Behind the window through which a monitor reads a fuel cell pack, live plate edges at up to 300 V must be covered and kept off the case wall, while the cells' sensing tabs still reach out. Heights count from the pack's mid-height and lengths from the front face of its front insulator, which is 12 mm thick and carries this part's front end: the first tab is at 12 mm, the case's rear plate at 500, and two rails guide the long edges in steps 130.6 mm apart that leave 0.8 mm beside the cells. The tabs, with the rubber tongues round them, are 15.2 mm high, centred 32 mm down, and slide in from the rear as the cells are stacked; behind 442 mm a 4.5 mm signal lead crosses from inside to outside, between mid-height and 19 mm down. It is warm there, about 80 °C, and 1,000 are needed a year.

This is a flat insulator with one long opening, so it is die cut from polyester film. At 0.5 mm it has 0.3 of play in the rails' steps, and its 499.5 x 130 mm outline stops 0.5 short of the rear plate.

The tabs arrive after the sheet, cell by cell, so their slot has to be open to the rear. It is 16 mm high, which clears the tongues by 0.4 above and below and leaves little of the live edges bare. It starts at 9 mm: its corners of 3 mm radius then end just where the first tab stands.

From 442.4 mm the slot widens upward to 48 mm, up to 8 mm above mid-height, so that the signal lead can cross there.

The slot leaves two strips, 89 and 25 mm high, joined only over the first 9 mm. That end lies on the front insulator, to which the sheet is glued, and the rails hold the strips' outer edges.

The part in CadQuery (millimetres):

```python
"""Near sheet. It covers the live edges behind the monitor's window. The sensing tabs travel in its slot, which is open to the rear and widens there for the signal lead.

The origin is the middle of the sheet's inner face, 249.75 mm behind the front insulator's front face and at the pack's mid-height. x runs to the rear, y up and z away from the cells. The constants with X in their names count from the stack's front, 62 mm ahead of that insulator's front face.
"""

import cadquery as cq

END_T = 22
CASE_L = 540
CASE_X0, CASE_X1 = END_T, END_T + CASE_L
CELLS = 300
FOIL = 0.1
LAND_H = 0.4
MEA_T = 0.4
PLATE_GAP = 2 * LAND_H + MEA_T
CELL_PITCH = PLATE_GAP + 2 * FOIL
HEADER_R = 3
SENSE_TAB_V = -32
END_SHEET_T = 1.21
BLOCK_T = 40
FRONT_INSULATOR_T, REAR_INSULATOR_T = 12, 8
INSULATOR_X = CASE_X0 + BLOCK_T
PACK_X0 = INSULATOR_X + FRONT_INSULATOR_T
CELL_X0 = PACK_X0 + END_SHEET_T
CELL_X1 = CELL_X0 + CELLS * CELL_PITCH
PACK_X1 = CELL_X1 + END_SHEET_T
RAIL_END_PLAY = 0.5
WRAP_T = 0.5
WRAP_H = 130
WRAP_SLOT = 16
WRAP_L = CASE_X1 - INSULATOR_X - RAIL_END_PLAY
WRAP_X = INSULATOR_X + WRAP_L / 2
PRESSURE_X = PACK_X1 + REAR_INSULATOR_T


def wrap(width):
    """A sheet of film between the cells and the case. It is glued to the edge of the front insulator, which draws it into the rails."""
    return cq.Workplane("XY").rect(WRAP_L, width).extrude(WRAP_T).edges("|Z").fillet(HEADER_R)


sheet = wrap(WRAP_H)
for x, height in ((PACK_X0 - HEADER_R, WRAP_SLOT), (PRESSURE_X, WRAP_SLOT - SENSE_TAB_V)):
    slot = (
        cq.Workplane("XY")
        .box(CASE_L, height, WRAP_T, centered=False)
        .edges("|Z")
        .fillet(HEADER_R)
        .translate((x - WRAP_X, SENSE_TAB_V - WRAP_SLOT / 2, 0))
    )
    sheet = sheet.cut(slot)

result = sheet
```
